- Holds a 0.8 g radio receiver on top of a flight board in a small quadcopter, and keeps vibration and knocks from it.
- Datum: the receiver's centre. Its flat underside is 11 mm along x and 10 mm along y; the board below is flat and parallel.
- A soldered socket leg comes through the lower board at (-5.4, 2.2) and must touch neither the pad nor the receiver.
- Four wire joints lie in a row on the receiver's top face, with their centres at y -4.2, and stay clear of the pad as seen from above.
- In a fall the receiver pulls with 1.2 N in any direction.
- It must come off by hand for repair, without harm to either board.
- 30,000 a year.

Screws or clips would need holes in two crowded boards. Double-sided foam tape bonds, cushions and peels off again, and a steel-rule die cuts it quickly from strip.

The pad is 6 x 6 mm. It ends 3 mm from the centre, so seen from above it stops 1.2 mm short of the wire joints' centres, and it stays well away from the socket leg. Its area is about 35 mm², and 1.2 N on that is only 0.034 MPa, a light load for foam tape. A pad as large as the receiver would run onto the socket leg, reach under the joints and be harder to peel.

At 1.5 mm thick it holds the receiver above the soldered leg and leaves foam to give in a knock. The corners have a 1 mm radius, so that they do not start to lift.

The model, in CadQuery:

```python
"""Foam pad."""

import cadquery as cq

PAD_W, PAD_T, PAD_R = 6, 1.5, 1

result = (
    cq.Workplane("XY")
    .rect(PAD_W, PAD_W)
    .extrude(PAD_T)
    .edges("|Z")
    .fillet(PAD_R)
)
```
